This part carries everything in a 1U rack power strip and bolts it to the rack. Datum: bottom centre of the front face; x right, y back, z up; mm.

- Rack: panel 482.6 wide, under 44.45 high; fixing centres 465.1 x 31.75; 450 between posts. It earths the unit to the rack.
- Front, z 21.8: eight snap-in switches, cut-out 11 x 28.5, from x -81 every 38, gripping at most 3 including a 1 mm plate. Beside each, 2.4 pegs at (-9.5, +12) and (+9.5, -8). Breaker neck M11 at x -190, flat 4.8 below its axis.
- Rear face, y 96, z 21.8: eight outlets, 24 x 24, from x -100 every 38; cord bushing 15.9 x 14.3 at x -195.
- Floor: M4 earth stud at (-150, 58).
- Cover: 1.2 sheet, 440 wide outside, underside at z 42.45, removable.
- Loads: 50 N down on the rear edge; 156 N back on the cord.
- 5,000 a year, no dedicated dies, black.

Everything hangs from two ears, so ears, front, floor and rear wall are one blank, with no joint in the load path. It is turret-punched, folded in six bends and powder coated, which needs no die of its own. Galvanised steel lets the earth seat and the backs of the ears stay bare.

The sheet is 1.5 mm. Each ear neck is 35.3 mm high, so 50 N at the rear gives 3 x 50 x 94.5 / (2 x 35.3 x 1.5²) = 89 MPa of shear. Sheet of 2 mm, with the plate and paint, would exceed the switches' 3 mm grip.

Bend reliefs end round beside the necks, to spare them. Cut-outs are at least 0.15 mm over size, for paint.

Top flanges, 16.5 mm deep in front and 13 mm behind, and end tabs 13 mm high carry ten M3 collars for the cover. Drawing them 1.3 mm beyond the sheet gives 2.8 mm of thread.

The part in FreeCAD (millimetres):

```python
"""Tray. Front with its ears, floor, rear wall, two top flanges and two end tabs, from one blank."""

import math

import FreeCAD as App
import Part
from FreeCAD import Vector

WIDTH, HEIGHT = 482.6, 44.45 - 0.8  # EIA-310 panel, 1U
RACK_HOLES = (465.1, 31.75)  # EIA-310
RACK_SLOT = (10, 7)
EAR_R = 4
BODY, DEPTH = 440, 96
MID = HEIGHT / 2
T, COVER_T = 1.5, 1.2  # sheet of the tray, and of the cover
BEND_R = 1.2
FOLD, COVER_FOLD = BEND_R + T, BEND_R + COVER_T  # outside radii
COAT = 0.15  # room for two coats of powder
ROOF = HEIGHT - COVER_T  # underside of the cover
TRAY_H = ROOF - COAT
FRONT_FLANGE, REAR_FLANGE = 16.5, 13
FLANGE_X = BODY / 2 - COVER_FOLD - 0.3  # the top flanges end just short of the cover's bends
RELIEF, RELIEF_PAST = 1.5, 0.8  # slots that free the bends: width, and reach past the bend
COVER_PLAY = 0.5  # at each end, for coat and bending; the end screws spring the cover's ends in by what is left
TRAY_X = BODY / 2 - COVER_T - COVER_PLAY
NOTCH = FOLD + 0.2  # where two bends meet at the rear corners; too small for a 2.5 mm probe
TAB_Y, TAB_H = (17, DEPTH - NOTCH), 13  # the tray's end tabs
SCREW_D = 3
SCREW_XS, SCREW_FRONT_Y, SCREW_REAR_Y = (-200, 0, 200), 11, 89
END_SCREW_YS, END_SCREW_Z = (24, 85), 7  # the ears hide the front ones
COLLAR_H = 1.3  # drawn and tapped in the tray
STUD_D = 4
FLOOR_STUD = (-150, 58)
CHANNELS, PITCH, FIRST_X = 8, 38, -81
CHANNEL_XS = [FIRST_X + k * PITCH for k in range(CHANNELS)]
OUTLET_XS = [x - PITCH / 2 for x in CHANNEL_XS]  # between the switches, to leave room for the leads
SWITCH_CUT = (11, 28.5)
SWITCH_HOLE = SWITCH_CUT[0] + COAT, SWITCH_CUT[1] + COAT + 0.2  # longer, as a thick panel wants
OUTLET_CUT = 24
BREAKER_X = -190
NECK_D = 11
NECK_FLAT = 4.8
NECK_PLAY = 0.2
CORD_X = -195
BUSH_HOLE = 15.9
BUSH_FLATS = 14.3
PEGS = [(-9.5, 12), (9.5, -8)]
PEG_HOLE = 2.8

X, Y, Z = Vector(1, 0, 0), Vector(0, 1, 0), Vector(0, 0, 1)


def on_front(x, y=0):
    """A place on the front panel: x across, y up."""
    return Vector(x, 0, MID + y)


def on_rear(x):
    return Vector(x, DEPTH, MID)


def box(width, depth, height, x=0, y=0, z=0):
    """A box centred on x, that starts at y and z."""
    return Part.makeBox(width, depth, height, Vector(x - width / 2, y, z))


def edges_along(shape, axis):
    return [e for e in shape.Edges if e.tangentAt(e.FirstParameter).cross(axis).Length < 1e-6]


def neck_section(play):
    r, flat = NECK_D / 2 + play, NECK_FLAT + play
    x = math.sqrt(r**2 - flat**2)
    left, right = Vector(-x, 0, -flat), Vector(x, 0, -flat)
    arc = Part.Arc(left, Vector(0, 0, r), right)
    return Part.Face(Part.Wire([arc.toShape(), Part.LineSegment(right, left).toShape()]))


def round_ended(x, z, reach):
    """An upright face, flat above and below, with an arc at each end."""
    a, b, c, d = Vector(-x, 0, -z), Vector(x, 0, -z), Vector(x, 0, z), Vector(-x, 0, z)
    outline = [
        Part.LineSegment(a, b),
        Part.Arc(b, Vector(reach, 0, 0), c),
        Part.LineSegment(c, d),
        Part.Arc(d, Vector(-reach, 0, 0), a),
    ]
    return Part.Face(Part.Wire([curve.toShape() for curve in outline]))


def bush_section(d, flats):
    r, y = d / 2, flats / 2
    return round_ended(math.sqrt(r**2 - y**2), y, r)


def slot_section(length, width):
    return round_ended((length - width) / 2, width / 2, length / 2)


relief = FOLD + RELIEF_PAST

# front, floor, rear wall and top flanges
inside = box(2 * TRAY_X, DEPTH - 2 * T, TRAY_H - 2 * T, y=T, z=T)
inside = inside.makeFillet(BEND_R, edges_along(inside, X))
opening = box(2 * TRAY_X, DEPTH - REAR_FLANGE - FRONT_FLANGE, TRAY_H - MID, y=FRONT_FLANGE, z=MID)
tray = box(2 * TRAY_X, DEPTH, TRAY_H)
tray = tray.makeFillet(FOLD, edges_along(tray, X)).cut(inside).cut(opening)

# shortens the top flanges
for side in (-1, 1):
    tray = tray.cut(box(RELIEF, DEPTH, relief, x=side * (FLANGE_X + RELIEF / 2), z=TRAY_H - relief))

# frees the end tabs
for inset, y0, y1 in ((relief, TAB_Y[0] - RELIEF, TAB_Y[1]), (NOTCH, TAB_Y[1], DEPTH)):
    for side in (-1, 1):
        tray = tray.cut(box(inset, y1 - y0, NOTCH, x=side * (TRAY_X - inset / 2), y=y0))

# end tabs
between = box(2 * (TRAY_X - T), TAB_Y[1] - TAB_Y[0], TAB_H, y=TAB_Y[0], z=T)
between = between.makeFillet(BEND_R, [e for e in edges_along(between, Y) if e.CenterOfMass.z < TAB_H / 2])
tabs = box(2 * TRAY_X, TAB_Y[1] - TAB_Y[0], TAB_H, y=TAB_Y[0])
tabs = tabs.makeFillet(FOLD, [e for e in edges_along(tabs, Y) if e.CenterOfMass.z < TAB_H / 2])
tray = tray.fuse(tabs.cut(between))

# ears; the slots beside the bends end round, to spare the necks
ears = box(WIDTH, T, HEIGHT)
ears = ears.makeFillet(EAR_R, edges_along(ears, Y))
rack_slot = slot_section(*RACK_SLOT).extrude(Y * T)
for x in (-RACK_HOLES[0] / 2, RACK_HOLES[0] / 2):
    for y in (-RACK_HOLES[1] / 2, RACK_HOLES[1] / 2):
        ears = ears.cut(rack_slot.translated(on_front(x, y)))
ears = ears.cut(box(2 * FLANGE_X, T, HEIGHT)).cut(box(2 * TRAY_X, T, relief))
relief_slot = slot_section(2 * relief, RELIEF).rotated(Vector(0, 0, 0), Y, 90).extrude(Y * T)
for x, z in ((TRAY_X, 0), (FLANGE_X, TRAY_H)):
    for side in (-1, 1):
        ears = ears.cut(relief_slot.translated(Vector(side * (x + RELIEF / 2), 0, z)))
tray = tray.fuse(ears)

# cut-outs
cutouts = [neck_section(NECK_PLAY).translated(on_front(BREAKER_X)).extrude(Y * T)]
for x in CHANNEL_XS:
    cutouts.append(box(SWITCH_HOLE[0], T, SWITCH_HOLE[1], x=x, z=MID - SWITCH_HOLE[1] / 2))
    for px, py in PEGS:
        cutouts.append(Part.makeCylinder(PEG_HOLE / 2, T, on_front(x + px, py), Y))
outlet = OUTLET_CUT + COAT
for x in OUTLET_XS:
    cutouts.append(box(outlet, T, outlet, x=x, y=DEPTH - T, z=MID - outlet / 2))
bush = bush_section(BUSH_HOLE + COAT, BUSH_FLATS + COAT)
cutouts.append(bush.translated(on_rear(CORD_X)).extrude(Y * -T))
tray = tray.cut(cutouts)

# screw collars, in the top flanges and the end tabs
top_screws = [Vector(x, y, TRAY_H) for x in SCREW_XS for y in (SCREW_FRONT_Y, SCREW_REAR_Y)]
left_screws = [Vector(-TRAY_X, y, END_SCREW_Z) for y in END_SCREW_YS]
right_screws = [Vector(TRAY_X, y, END_SCREW_Z) for y in END_SCREW_YS]
for screws, inward in ((top_screws, Z * -1), (left_screws, X), (right_screws, X * -1)):
    collars = [Part.makeCylinder((SCREW_D + T) / 2, T + COLLAR_H, p, inward) for p in screws]
    holes = [Part.makeCylinder(SCREW_D / 2, T + COLLAR_H, p, inward) for p in screws]
    tray = tray.fuse(collars).cut(holes)

tray = tray.cut(Part.makeCylinder(STUD_D / 2, T, Vector(*FLOOR_STUD, 0)))

result = tray.removeSplitter()
Part.show(result)
```
